Four of these spacers hold a pump plate behind a sheet-steel front frame; 240 a year.

Take the frame's rear face as zero. The frame is 2.5 mm thick. The plate's front face must lie at 50.4 mm, where it just touches the back of a plastic bay, and the plate is 6 mm thick. Both have a 4.5 mm hole on the post's axis, and both can be reached from their far sides. The bay's side wall passes 14.6 mm from that axis at its nearest.

Plate, pumps and full filters weigh about 8 kg, shared by the four, and hang on the plate's end. The space is dry.

Each post carries about 20 N at the end of 50.4 mm, so 1.0 N m at the frame if the far end gave no help.

A 12 mm bar of 6061-T6, drilled for M4, has a section modulus of about 167 mm³. The stress is 1,008 / 167 = 6 MPa. The diameter is chosen for its end faces, which give the screws a broad seat against tilting; it also leaves 8.6 mm to the bay's wall.

The post is turned, and both ends are tapped 13 mm deep. A 12 mm screw through the frame enters 9.5 mm, and a 16 mm screw through the plate enters 10, so neither bottoms. The ends are alike, so it can't be fitted the wrong way round. The length of 50.4 mm is the one size to hold closely, as all four must match for the plate to lie flat.

The model, in FreeCAD:

```python
"""Carrier post."""

import FreeCAD as App
import Part
from FreeCAD import Vector

SURROUND = 30
FRAME_T = 2.5
FRAME_BACK = SURROUND + FRAME_T
M4_DEPTH = 13
BAY_D = 80
LINER = 2.9
CARRIER_Y = BAY_D + LINER
POST_D, POST_L = 12, CARRIER_Y - FRAME_BACK
LEAD_IN = 0.4

post = Part.makeCylinder(POST_D / 2, POST_L)
post = post.makeChamfer(LEAD_IN, [e for e in post.Edges if isinstance(e.Curve, Part.Circle)])
holes = [
    Part.makeCylinder(2, M4_DEPTH, Vector(0, 0, POST_L), Vector(0, 0, -1)),  # M4
    Part.makeCylinder(2, M4_DEPTH),
]
post = post.cut(holes)

result = post
Part.show(result)
```
